A cap is wanted over the encoder at the back of a servo motor. Heights h run rearward from the seat it is screwed to, h = 0; x and y are from the shaft axis.

Inside is a round board, 41 mm across, at h = 10 to 11.6. Its connector reaches h = 18 and opens toward -y, and four thin wires loop behind it. Four M2.5 x 8 socket screws, heads 4.5 mm across, hold the cap at (±7, -26) and (±15, 22) and must enter the seat by 3 mm. A flat gasket, 1.5 mm thick, lies under the rim and should be squeezed to 1.2 mm.

The cable's cover sits on a flat face at y = -36.5, at least 22 mm wide. It needs two M2.5 threads, entered by 2.7 mm, at x = ±8, h = 13, and a 7 mm wire opening at x = 0, h = 15.7.

Keep below h = 30. Up to 110 °C, hose water, knocks in transit. The motor runs on 200 V, so a cap of metal must be earthed through the seat, which is bare aluminium. 20,000 a year.

Knocks, heat and water point to metal, and the shape suits a die: an A380 casting, painted, with only the cable face milled, drilled and tapped.

The body is 47 mm across with 2 mm walls and ends at h = 22.5. The room inside is 43 mm at its mouth and still clears the board by 0.7 mm after draft. The inner floor at h = 20.5 leaves 2.5 mm behind the connector for the wires.

On the -y side a neck 23 mm wide steps out to the cable face. A narrow channel between the two near screws leads the wires to the 7 mm opening. The far screws stand in two ribs outside the round wall.

All four heads are sunk, with 5 mm from head to seat. Round each screw a foot 1.2 mm high meets the seat metal to metal, so the gasket's squeeze does not depend on tightening. The feet's ends are kept free of paint, for they also earth the cap. The cover's threads end blind in solid metal.

The part in build123d (millimetres):

```python
"""Encoder cap. Origin on the shaft axis at the closed end; z runs toward the seat, so h = 22.5 - z."""

import functools
import math
from build123d import *

DECK_Z = 22.5  # the seat that the cap is screwed to, h = 0
DRAFT = 1.5
CORE_DRAFT = 3
BLEND = 0.8  # inside corners of castings
SEAL_GAP = 1.2
PITCH = {2.5: 0.45, 3: 0.5, 4: 0.7, 5: 0.8}  # metric coarse
TAP_DRILL = {2.5: 2.05, 3: 2.5, 4: 3.3, 5: 4.2}
DRILL_POINT = 140  # degrees
SMALL = 2.5
SMALL_CLEAR = 2.9
LONG_L = 8
CAP_D, CAP_EDGE, NECK_W, NECK_Y = 47, 0.4, 23, 36.5
CAP_WALL, THROAT_W, CHANNEL_W, CHANNEL_L = 2, 6, 11, 4.6
CAP_STEPS = [(30, 23.5), (36.5, 19.5)]  # beside the neck: width, and how far each stands toward the outlet
CAP_NEAR, CAP_FAR = (7, -26), (15, 22)  # its screws lie sunk in the neck and in two ribs on the far side
CAP_RIB_W, CAP_BORE, CAP_SEAT, CAP_FOOT_D = 9.5, 5.7, 5, 5.2
CAP_WINDOW, CAP_WINDOW_Z = 7, 6.8
COVER_EAR_H = 4.8
COVER_WASHER_T = 0.5
SIGNAL_Z = 9.5
SIGNAL_SPAN = 16


def lean(height, angle):
    return height * math.tan(math.radians(angle))


CAP_SCREWS = [(i * x, y) for x, y in (CAP_FAR, CAP_NEAR) for i in (-1, 1)]


def half_section(points, rounds=(), radius=1):
    """A closed (radius, z) outline to revolve; the corners numbered in rounds get the radius."""
    with BuildSketch(Plane.XZ) as section:
        Polygon(*points, align=None)
        if rounds:
            fillet([v for v in section.vertices() if any(math.dist((v.X, v.Y), points[k]) < 1e-4 for k in rounds)], radius)
    return section.sketch


def drafted(sketch, z0, z1, angle=DRAFT):
    """The sketch at z0, extruded up or down to z1 and narrowing by the draft."""
    way = (0, 0, math.copysign(1, z1 - z0))
    with BuildPart() as block:
        extrude(sketch.moved(Location((0, 0, z0))), amount=abs(z1 - z0), dir=way)
        draft([face for face in block.faces() if abs(face.normal_at().Z) < 0.5], Plane((0, 0, z0), z_dir=way), angle)
    return block.part


def cored(sketch, z0, z1, angle=CORE_DRAFT, blend=BLEND):
    """The same as a pocket's core: the edges of its floor are blended."""
    with BuildPart() as core:
        add(drafted(sketch, z0, z1, angle))
        fillet(core.edges().filter_by_position(Axis.Z, z1 - 0.01, z1 + 0.01), blend)
    return core.part


def cored_pin(d, z0, z1, angle=DRAFT):
    """Half section of a pin that is d across at z0 and tapers toward z1."""
    return half_section([(0, z0), (d / 2, z0), (d / 2 - lean(abs(z1 - z0), angle), z1), (0, z1)])


def pins(places, d, z0, z1, angle=DRAFT):
    """Tapered pins at those places: bosses when added, cored holes when subtracted."""
    with BuildPart() as pin:
        revolve(cored_pin(d, z0, z1, angle), Axis.Z)
    return [pin.part.moved(Location(place)) for place in places]


def blind_depths(d, engaged):
    """How deep tap and drill go for a screw that enters so far."""
    tap = math.ceil(10 * (engaged + 1.5 * PITCH[d])) / 10
    return tap, tap + round(1.5 * PITCH[d] + 0.05, 1)


def blind_threads(face, places, d, engaged, point=DRILL_POINT):
    """Tapped holes in a face (a plane that looks outward). They end in metal, so that none passes a seal."""
    tap, drill = blind_depths(d, engaged)
    core = TAP_DRILL[d] / 2
    with BuildPart() as hole:
        revolve(half_section([(0, 0), (d / 2, 0), (d / 2, -tap), (core, -tap), (core, -drill), (0, -drill - lean(core, 90 - point / 2))]), Axis.Z)
    return [hole.part.moved(face.location * Location(place)) for place in places]


COVER_GRIP = LONG_L - COVER_EAR_H - COVER_WASHER_T


def cap_outline(grow=0.0, neck=0.0):
    """The cap seen along the axis: a circle with two ribs, which steps out to the neck for the cable's cover."""
    with BuildSketch() as outline:
        Circle(CAP_D / 2 + grow)
        for width, reach in CAP_STEPS:
            Rectangle(width + 2 * grow, reach + grow, align=(Align.CENTER, Align.MAX))
        Rectangle(NECK_W + 2 * grow, NECK_Y + neck, align=(Align.CENTER, Align.MAX))
        fillet(outline.vertices().filter_by_position(Axis.Y, -2 * NECK_Y, -1), 1.3)
        for x, y in CAP_SCREWS[:2]:
            SlotCenterPoint((x / 2, y / 2), (x, y), CAP_RIB_W + 2 * grow)
        fillet([v for v in outline.vertices() if v.Y > 1 and math.hypot(v.X, v.Y) < CAP_D / 2 + grow + 0.1], 1.3)
    return outline.sketch


CAP_L = DECK_Z - SEAL_GAP
NECK_SCREWS = [(i * SIGNAL_SPAN / 2, SIGNAL_Z) for i in (-1, 1)]


def room_outline(inset=0.0):
    """Room for the encoder, and the wires' way between the near screws to the outlet."""
    with BuildSketch() as room:
        Circle(CAP_D / 2 - CAP_WALL - inset)
        Rectangle(THROAT_W - 2 * inset, NECK_Y - CAP_WALL - inset, align=(Align.CENTER, Align.MAX))
        with Locations((0, CAP_WALL + CHANNEL_L / 2 - NECK_Y)):
            RectangleRounded(CHANNEL_W - 2 * inset, CHANNEL_L - 2 * inset, 1.4 - inset)
        fillet([v for v in room.vertices() if abs(v.X) < THROAT_W / 2 + 0.01 and v.Y > CAP_WALL + 1 - NECK_Y], 0.9)
    return room.sketch


def cap_room():
    return cored(room_outline(), CAP_L, CAP_WALL, DRAFT)


@functools.cache
def cap_casting():
    with BuildPart() as casting:
        add(drafted(cap_outline(neck=0.9), CAP_L, 0))
        chamfer(casting.edges().group_by(Axis.Z)[0], CAP_EDGE)
        add(pins(CAP_SCREWS, CAP_FOOT_D, CAP_L, DECK_Z, CORE_DRAFT))  # feet: they set the gasket's squeeze
        add(cap_room(), mode=Mode.SUBTRACT)
        add(pins(CAP_SCREWS, CAP_BORE, 0, DECK_Z - CAP_SEAT) + pins(CAP_SCREWS, SMALL_CLEAR + 0.1, DECK_Z, DECK_Z - CAP_SEAT, 1), mode=Mode.SUBTRACT)
    return casting.part


with BuildPart() as cap:
    add(cap_casting())
    split(bisect_by=Plane.XZ.offset(NECK_Y), keep=Keep.BOTTOM)
    with BuildSketch(Plane.XZ.offset(NECK_Y)):
        with Locations((0, CAP_WINDOW_Z)):
            Circle(CAP_WINDOW / 2)
    extrude(amount=-CAP_WALL - CHANNEL_L / 2, mode=Mode.SUBTRACT)
    add(blind_threads(Plane.XZ.offset(NECK_Y), NECK_SCREWS, SMALL, COVER_GRIP), mode=Mode.SUBTRACT)

result = cap.part
```
